A robot's wrist must turn 450° and then meet a hard stop. A fixed pin stop allows less than one turn, so a loose intermediate piece is wanted between wrist and forearm.

Datum: the joint's axis and the wrist's underside.
- A 5 mm pin, fixed in the wrist on a radius of 33 mm, reaches 3.2 mm down. A collar, 55 mm across, reaches 2.5 mm down.
- The forearm's lid lies 6 mm down and is 1.5 mm thick. Its 55 mm bore opens into a notch of 126.3°, out to a radius of 36.5 mm.
- A fixed gear housing, 54 mm across, stands in the middle up to 4 mm below the datum.
- The drive can push with 13.5 N·m at teaching speed.
- Clean room: no grease, no static charge. 60 a year.

The piece is a ring that the pin drags along. The pin runs 171° each way in a groove; then it takes the ring with it for another 55°, until a lug meets the end of the lid's notch. Together that is 226° each way, for the 225° wanted.

The lug spans 16° and fills the lid's 1.5 mm. The bore of 54.2 mm runs on the gear housing, and a 56 mm counterbore clears the collar. With 76 mm outside, 2.4 mm of wall is left on both sides of the 5.2 mm groove.

At 13.5 N·m the pin presses with 409 N, or 27 MPa on its 3 mm of contact; the lug sees about 33 MPa. PEEK bears that, slides dry, and in its ESD grade drains charge. It is milled from plate in two set-ups.

The model, in OpenSCAD:

```openscad
// Wrist stop ring.

$fn = 192;
eps = 0.01;

SHEET = 1.5;

// the wrist's reducer
gear_body = 54;  // diameter
gear_output = 45;  // diameter

COLLAR = 5;
LINK_H = 94;
LINK_STEP = 101.5;

// The hard stop of an arm joint: a pin under the link runs in the groove of a ring.
// Where the joint makes more than a turn, the pin takes the ring along until that meets a stop of its own.
STOP_PIN = 5;
STOP_PIN_OUT = 3.2;
GROOVE_SWEEP = 171;
RING_PLAY = 0.2;
RING_LUG = [3, 16];  // its reach past the track, its angle

d = 76;
deep = LINK_STEP - LINK_H - SHEET;  // depth of its seat under the link
track = 33;  // the pin's radius


module disc(d, span) {
    translate([0, 0, span[0]])
        cylinder(d = d, h = span[1] - span[0]);
}

function arc(r, from, to, n) =
    [for (i = [0:n]) let (a = from + (to - from) * i / n) r * [cos(a), sin(a)]];

// A slot of constant width along an arc about the origin, with round ends
module slot_arc(r, width, from, to) {
    w = width / 2;
    n = ceil($fn * (to - from) / 360);
    m = 48;
    start_cap = arc(w, from + 180, from + 360, m);
    end_cap = arc(w, to, to + 180, m);
    polygon(concat(
        arc(r + w, from, to, n),
        [for (i = [1:m - 1]) r * [cos(to), sin(to)] + end_cap[i]],
        arc(r - w, to, from, n),
        [for (i = [1:m - 1]) r * [cos(from), sin(from)] + start_cap[i]]
    ));
}

module pin_groove(track, pin, middle, sweep, span) {
    translate([0, 0, span[0]])
        linear_extrude(height = span[1] - span[0])
            slot_arc(track, pin + RING_PLAY, middle - sweep, middle + sweep);
}

module lug() {
    rotate([0, 0, -RING_LUG[1] / 2])
        rotate_extrude(angle = RING_LUG[1])
            translate([track / 2, -deep - SHEET])
                square([track / 2 + RING_LUG[0], SHEET + eps]);
}


difference() {
    union() {
        disc(d, [-deep, -RING_PLAY]);
        lug();
    }
    disc(gear_body + RING_PLAY, [-deep - SHEET - 1, 1]);
    disc(gear_output + 2 * COLLAR + 1, [-STOP_PIN_OUT - RING_PLAY, 0]);
    pin_groove(track, STOP_PIN, 180, GROOVE_SWEEP, [-STOP_PIN_OUT - RING_PLAY, 0]);
}
```
